We need a short axle that carries one wheel of a toy robot and the gear that drives it. All distances are inboard from the wheel's centre plane. The wheel hub has a 3.96 mm bore and reaches from -4.8 to 4.8 mm. An outer plastic bearing, 5.15 mm bore, lies at 5.1 to 8.0 mm. The gear, 3.96 mm bore and 4 mm long, lies at 8.2 to 12.2 mm. An inner bearing, 3.65 mm bore, lies at 15.9 to 21.5 mm.

Gear and wheel are pushed on from opposite ends with a small hand press, and must stop at the right place by themselves. Nothing rough may scrape a bearing. The axle turns at up to 290 rpm and passes 51 mN m. A child leaning on the toy can put 50 N on one wheel. 200,000 a year, for indoor use.

Steps along the axle do the locating. A 5 mm collar, 3.4 mm long, runs in the outer bearing, and both the gear and the wheel are pressed up to it on 4 mm seats. The inner journal is 3.5 mm, thinner than the gear's bore, so the gear slides over it freely. The seats are knurled to carry the torque: smooth ones would hold the 3.96 mm bores by a squeeze of 0.04 mm alone, which fades as the plastic creeps. Each knurl has 24 straight ridges, 2.5 mm long, standing 0.1 mm proud of the seat, or 4.2 mm across. At 51 mN m their flanks carry 25 N on 6 mm², about 4 MPa. Both knurls lie close to the collar, so gear and wheel start on smooth seat before the ridges bite. Neither knurl can score a bearing: the gear's passes none, and the wheel's goes through the wider outer one without touching it.

At 200,000 a year, heading from wire beats turning: the collar is upset instead of the whole bar being cut down to the seats. The knurls are rolled on afterwards. Low-carbon C10C forms well and is strong enough. With 50 N at the wheel's centre, bending at the gear's seat is 283 N mm. Divided by 6.3 mm³ that is 45 MPa.

The axle is 25.5 mm long and ends inside the wheel hub. Both ends are chamfered to lead into the bores, and nickel plating keeps rust off.

CAD program (FreeCAD, mm):

```python
"""Axle. Its inner end is at z = 0, 21.4 mm inboard of the wheel's centre plane, and z points outward.

AXLE_END, OUTPUT_Z, LID_FLOOR, GEAR_FACE and HUB_FACE are distances from the robot's middle plane, which lies TRACK / 2 inboard of the wheel's.
"""

import math
import FreeCAD as App
import Part
from FreeCAD import Vector

TRACK = 108.0
TYRE_W = 9.6
AXLE_D, JOURNAL_D, AXLE_COLLAR_D, AXLE_END, AXLE_L = 4.0, 3.5, 5.0, 32.6, 25.5  # the collar runs in the outer bearing, and gear and wheel are pressed up to it
HUB_FACE = (TRACK - TYRE_W) / 2
LID_FLOOR = 46.0
GEAR_FACE = LID_FLOOR - 0.2
OUTPUT_Z = 41.8
KNURL_RIDGES, KNURL_H, KNURL_L, KNURL_GAP = 24, 0.1, 2.5, 0.5  # on both seats; KNURL_H: proud of the seat, KNURL_GAP: smooth seat left beside the collar


def lathe(points):
    """The section of a round piece, from (radius, z), anticlockwise."""
    corners = [Vector(r, 0, z) for r, z in points]
    return Part.Face(Part.makePolygon(corners + corners[:1]))


def axle_section():
    """From the inner end: journal, the gear's seat, collar and the wheel's seat. Neither knurl has to pass a bore that it could score."""
    journal, r, collar = JOURNAL_D / 2, AXLE_D / 2, AXLE_COLLAR_D / 2
    seat, inner, outer = (z - AXLE_END for z in (OUTPUT_Z, GEAR_FACE, HUB_FACE))
    return [(0, 0), (journal - 0.3, 0), (journal, 0.3), (journal, seat - 0.2), (r, seat + 0.3), (r, inner), (collar, inner), (collar, outer - 0.2), (collar - 0.2, outer), (r, outer),
            (r, AXLE_L - 0.4), (r - 0.4, AXLE_L), (0, AXLE_L)]


def knurl(z):
    """Straight ridges round a seat, from z outward; their roots lie inside the seat."""
    radii, step = (AXLE_D / 2 + KNURL_H, AXLE_D / 2 - KNURL_H), math.pi / KNURL_RIDGES
    points = [Vector(radii[k % 2] * math.cos(k * step), radii[k % 2] * math.sin(k * step), z) for k in range(2 * KNURL_RIDGES)]
    return Part.Face(Part.makePolygon(points + points[:1])).extrude(Vector(0, 0, KNURL_L))


axle = lathe(axle_section()).revolve(Vector(0, 0, 0), Vector(0, 0, 1), 360)
axle = axle.fuse([knurl(GEAR_FACE - AXLE_END - KNURL_GAP - KNURL_L), knurl(HUB_FACE - AXLE_END + KNURL_GAP)])

result = axle.removeSplitter()
Part.show(result)
```
